The visible body of a power wheelchair: it covers frame, drives and electronics, and carries no rider.

- Datum: floor under the rear axle's middle; x rearward, z up.
- Supports: frame deck at z 371, at x -225 and -155, y ±70; two brackets, tops at z 242, x 46, y ±196.
- Seat column: 64 mm across at x -190, rising through the top. The turning seat begins at z 390.
- Arm pivots: 58 mm sleeves through both flanks at x -180, z 322.
- Rear wheels: 240 × 48 mm, centred at y ±275, z 120. Each comes off 8.5 mm outward, then down, with the body in place.
- Battery: 148 wide, 92 high, leaves rearward above z 178 through a separate door.
- Frame rails, y ±220 to ±245, pass the front at z 66 to 106; 6 mm arms at y ±133 pass the rear below z 118.
- Floor clearance: at least 60 mm.
- Showers, disinfectant; 500 a year.

One PC-ABS moulding leaves no seams for disinfectant to enter between tower and wheel hoods. Walls are 3 mm. The form widens downward, so it draws off its core and also lowers over the finished frame.

Its skirt ends at z 62 and its top at z 388, just under the seat. Four bosses stand on the deck; one under each hood meets its bracket. The crown has a 68 mm hole, which leaves room for a seal round the column.

Hoods blend into the tower with a 45 mm radius. Their outer walls are open to about 112 mm round the axle, so that a wheel can shift outward and drop. Slots for rails and rear arms are open at the bottom, and the rail slots' edges lean 3° so that the mould shuts on them.

The battery opening is over 170 mm wide and reaches z 288. The 59 mm pivot ports face sideways, so each needs a slide in the mould.

The model, in build123d:

```python
"""Body shell."""

import math
from functools import cache
from build123d import *

WHEEL_R = 120
HUB_X = -180
HUB_Z = 322
POST_X = -190
WALL = 3
ROOT, NOTCH_LEAN = WALL / 2, 3  # the round in a moulding's inside corners, and the lean of a notch's edges, along which the mould shuts
SIDES = (-1, 1)  # left, right
CLEAR = {2.5: 2.9, 3: 3.4, 4: 4.5, 5: 5.5, 6: 6.6, 8: 9}
SKIRT_Z, BODY_TOP = 62, 388
BODY_ROWS = [(40, -355, 155, 275, 275, 216, 26, 70), (100, -353, 153, 273, 273, 214, 26, 70), (136, -352, 151, 268, 268, 210, 28, 72),
             (152, -336, 147, 230, 256, 204, 40, 76), (190, -308, 137, 194, 238, 192, 56, 80), (232, -294, 121, 168, 208, 178, 66, 85),
             (283, -283, 96, 148, 168, 156, 70, 88), (337, -273, 58, 131, 137, 128, 70, 85), (374, -267, 28, 120, 120, 112, 68, 78),
             (BODY_TOP, -265, 17, 115, 114, 106, 66, 74), (BODY_TOP, -251, 0, 100, 98, 90, 56, 62)]
REAR_HOOD = [(309, 96), (306, 116), (299, 133), (284, 148), (260, 157), (222, 160), (185, 157), (150, 145), (122, 128)]  # y, radius
REAR_ARCH_R, HOOD_BLEND, HOOD_SPREAD = 112, 45, 3
NICHE_W, NICHE_X, NICHE_Z = 68, -246, 329
DECK_SCREWS = [(POST_X + dx, y) for dx in (-35, 35) for y in (-70, 70)]
STAY_X, STAY_Y, STAY_Z = 46, 196, 242
HATCH_HALF = (91, 85)
HATCH_TOP = 288
BOSS_D = 58
BOSS_BLEND, COLLAR_D, COLLAR_Y, COLLAR_LEAN = 6, 63, 153, 28  # the body swells into a collar round each pivot, whose rim leans with the wall
FRAME_Z = 66
RAIL = (25, 40)
RAIL_Y = 220
PLATE = 6
TOWER_TOP = 371
TIP_Y = 130
HEAD_D = 64


def cosd(angle):
    return math.cos(math.radians(angle))


def sind(angle):
    return math.sin(math.radians(angle))


def around(half):
    """A closed outline from its right half, anticlockwise."""
    return [(u, -v) for u, v in half] + half[-2:0:-1]


def spans(a, b, c, d):
    """The Bezier points of the smooth span that the control points b and c guide."""
    return [(a + b * 4 + c) / 6, (b * 2 + c) / 3, (b + c * 2) / 3, (b + c * 4 + d) / 6]


def skin(rings, wall=0, up=(0, 0, 1), level=False):
    """A smooth solid guided by rings of control points; the first ring is its flat mouth, the last its flat crown. With a wall: the room inside, which may run level into its crown."""
    rings, up = [[Vector(p) for p in ring] for ring in rings], Vector(up)
    last, count = len(rings) - 1, len(rings[0])
    sense = math.copysign(1, (rings[0][0] - rings[0][count // 2]).cross(rings[0][count // 4] - rings[0][count // 2]).dot(up))

    def outward(k, i):
        here = rings[k][i]
        along = (rings[k][(i + 1) % count] - here).normalized() + (here - rings[k][i - 1]).normalized()
        way = along.cross(rings[min(k + 1, last)][i] - rings[max(k - 1, 0)][i]).normalized() * sense
        if level and k == last - 1:
            return way + up * (1 - way.dot(up))
        return up if k == last else way + up * (0.5 - way.dot(up)) if k == 0 else way

    net = [[p - outward(k, i) * wall for i, p in enumerate(ring)] for k, ring in enumerate(rings)]
    net = [[a * 2 - b for a, b in zip(net[0], net[1])], *net, [a * 2 - b for a, b in zip(net[-1], net[-2])]]
    curves = [[spans(*(ring[(i + j) % count] for j in range(4))) for i in range(count)] for ring in net]
    faces = [Face.make_bezier_surface([spans(*column) for column in zip(*(curves[k + j][i] for j in range(4)))]) for k in range(last) for i in range(count)]
    lids = [Face(Wire([Edge.make_bezier(*span) for span in curves[k]])) for k in (1, -2)]
    return Solid(Shell(faces + lids)).fix()


def hood(profile, wall):
    """A wheel's hood about the y axis: the profile (y, radius) swung over the top, and run down in two spreading legs."""
    line, sweep = Edge.make_spline(profile), 90 - HOOD_SPREAD
    points = [line @ (k / 12) + (line % (k / 12)).rotate(Axis.Z, 90) * wall for k in range(13)]
    with BuildSketch(Plane.YZ) as section:
        with BuildLine():
            Spline(points)
            Polyline(points[-1], (points[-1].X, 0), (points[0].X, 0), points[0])
        make_face()
    with BuildPart() as part:
        revolve(section.sketch.rotate(Axis.Y, -sweep), Axis.Y, 2 * sweep)
        for s in SIDES:
            extrude(section.sketch.rotate(Axis.Y, s * sweep), 90 + wall, (s * cosd(sweep), 0, -sind(sweep)))
        with Locations((0, (points[0].X + points[-1].X) / 2, -50)):
            Box(40, points[0].X - points[-1].X, 110)
    return part.part


def hollowed(outer, room, mouth):
    """The shell between an outer form and the room inside it, open at the plane mouth; it lies on the side to which that faces."""
    bodies = [body.split(mouth, Keep.TOP) for body in (outer, room)]
    lids = [max((f for f in body.faces().filter_by(GeomType.PLANE) if abs(mouth.to_local_coords(f.center()).Z) < 1e-4), key=lambda f: f.area) for body in bodies]
    walls = [f for body, lid in zip(bodies, lids) for f in body.faces() if not f.is_same(lid)]
    return Solid(Shell(walls + [Face(lids[0].outer_wire(), [lids[1].outer_wire()])])).fix()


def recessed(form, recess, wall, lip=0):
    """A form with a recess, whose mouth is rounded by lip. With a wall: the room inside, whose corner round that mouth is rounded."""
    with BuildPart() as part:
        add(form)
        add(recess, mode=Mode.SUBTRACT)
        if wall or lip:
            near, skins = recess.bounding_box(), (recess.shell(), form.shell())
            fillet(part.edges().filter_by(lambda e: near.min.X < (p := e @ 0.5).X < near.max.X and abs(p.Y) < near.max.Y and all(s.distance_to(p) < 0.01 for s in skins)), ROOT if wall else lip)
    return part.part


def above(z):
    return Solid.make_box(3000, 3000, 1500, Plane((-1500, -1500, z)))


def post(at, d, length, way=(0, 0, 1), draft=1):
    """A boss, or the pin that cores one: d across at its tip at, and growing by the draft along way."""
    plane = Plane(at, z_dir=way)
    return Solid.make_cone(d / 2, d / 2 + length * math.tan(math.radians(draft)), length, plane) if draft else Solid.make_cylinder(d / 2, length, plane)


@cache
def tower_form(wall):
    rings = []
    for z, front, rear, wf, wm, wr, rf, rr in BODY_ROWS:
        half = [(front, 0), (front, (wf - rf) * 0.6), (front, wf - rf), (front, wf), (front + rf, wf + (wm - wf) * 0.2), (-160, wm),
                (rear - rr - 30, (wm + wr) / 2), (rear - 10, wr), (rear, wr - rr), (rear, 0)]
        rings.append([(x, y, z) for x, y in around(half)])
    return skin(rings, wall, level=True)


def rear_hood(wall):
    return hood(REAR_HOOD, wall).moved(Location((0, 0, WHEEL_R)))


def pivot_collar():
    rim = Plane((HUB_X, COLLAR_Y, HUB_Z), z_dir=(0, cosd(COLLAR_LEAN), sind(COLLAR_LEAN)))
    return post((HUB_X, COLLAR_Y + 20, HUB_Z), COLLAR_D - 1, 55, (0, -1, 0)).split(rim, Keep.BOTTOM)


def niche(wall):
    with BuildPart() as part:
        with BuildSketch(Plane.XY.offset(NICHE_Z - wall)):
            with Locations((NICHE_X - 50, 0)):
                RectangleRounded(100 + 2 * wall, NICHE_W + 2 * wall, 8 + wall)
        extrude(amount=80, taper=-2)
        fillet(part.edges().group_by(Axis.Z)[0], ROOT + wall)
    return part.part


@cache
def body_form(wall):
    """The tower with both rear hoods and the pivots' collars blended in, and the niche in its brow."""
    floor = above(SKIRT_Z - 6 - wall)
    right = rear_hood(wall) & floor
    with BuildPart() as part:
        add(tower_form(wall))
        add(floor, mode=Mode.INTERSECT)
        add([right, right.mirror(Plane.XZ)])
        joints = part.edges().filter_by(GeomType.BSPLINE).filter_by(lambda e: (p := e @ 0.5).Z > SKIRT_Z - 5 and right.distance_to((p.X, abs(p.Y), p.Z)) < 0.01)
        fillet([e for e in joints if tower_form(wall).shell().distance_to(e @ 0.5) < 0.01], HOOD_BLEND + wall)
        if not wall:
            add([pivot_collar(), pivot_collar().mirror(Plane.XZ)])
            fillet(part.edges().filter_by(GeomType.BSPLINE).filter_by(lambda e: math.hypot((p := e @ 0.5).X - HUB_X, p.Z - HUB_Z) < COLLAR_D / 2 + 1 and tower_form(0).shell().distance_to(p) < 0.01), BOSS_BLEND)
    return recessed(part.part, niche(wall), wall)


def hatch_room(gap):
    """The hatch's outline, run through the rear wall"""
    low, high = HATCH_HALF
    with BuildPart() as part:
        with BuildSketch(Plane.YZ.offset(60)) as outline:
            Polygon((gap - low, 50), (low - gap, 50), (high - gap, HATCH_TOP - gap), (gap - high, HATCH_TOP - gap), align=None)
            fillet(outline.vertices().group_by(Axis.Y)[-1], 16 - gap)
        extrude(amount=120)
    return part.part


@cache
def body_notches():
    """All that is open toward the floor."""
    r = REAR_ARCH_R
    with BuildPart() as part:
        with BuildSketch(Plane.XZ.offset(-244)):
            with BuildLine():
                Polyline((-r - 18, 76), (-152, 50), (180, 50), (180, 84), (r + 17, 104))
                TangentArc((r + 17, 104), (r, WHEEL_R + 4), tangent=(-1, 0.4))
                ThreePointArc((r, WHEEL_R + 4), (0, WHEEL_R + r - 1), (-r - 2, WHEEL_R + 6))
                Line((-r - 2, WHEEL_R + 6), (-r - 4, 100))
                TangentArc((-r - 4, 100), (-r - 18, 76), tangent=(-0.08, -1))
            make_face()
        extrude(amount=-80)
        with BuildSketch(Plane.YZ.offset(-370)):  # for the rail
            with Locations((RAIL_Y + RAIL[0] / 2, 50)):
                Trapezoid(RAIL[0] + 10, FRAME_Z + RAIL[1] - 47, 90 - NOTCH_LEAN, align=(Align.CENTER, Align.MIN))
        extrude(amount=35)
        with BuildSketch(Plane.YZ.offset(135)):  # for the anti-tip arm
            with Locations((TIP_Y + PLATE / 2, 50)):
                Trapezoid(PLATE + 8, 74, 88.5, align=(Align.CENTER, Align.MIN))
        extrude(amount=30)
        mirror(about=Plane.XZ)
        add(hatch_room(0))
    return part.part


def body_bosses():
    """Four bosses that stand on the frame's deck, and one under each hood for its stay"""
    stay = post((STAY_X, STAY_Y, STAY_Z), 8.5, 40) & rear_hood(WALL / 2)
    stay -= post((STAY_X, STAY_Y, STAY_Z + 25), 2.95, 26, (0, 0, -1), 0.5)
    return [*(post((x, y, TOWER_TOP), 13, BODY_TOP - TOWER_TOP - 1) for x, y in DECK_SCREWS), stay, stay.mirror(Plane.XZ)]


def body_wells():
    """The openings in the crown: for the seat column and four screws"""
    wells = [post((x, y, TOWER_TOP + 2.5), 8.5, 20) + post((x, y, TOWER_TOP - 1), CLEAR[4], 5, draft=0) for x, y in DECK_SCREWS]
    return [post((POST_X, 0, BODY_TOP - 5), HEAD_D + 4, 10), *wells]


def body_ports(length=90):
    return [post((HUB_X, s * 100, HUB_Z), BOSS_D + 1, length, (0, s, 0), 0.6) for s in SIDES]


with BuildPart() as part:
    add(hollowed(body_form(0), body_form(WALL), Plane.XY.offset(SKIRT_Z)))
    add(body_bosses())
    add([body_notches(), *body_wells(), *body_ports()], mode=Mode.SUBTRACT)

result = part.part
```
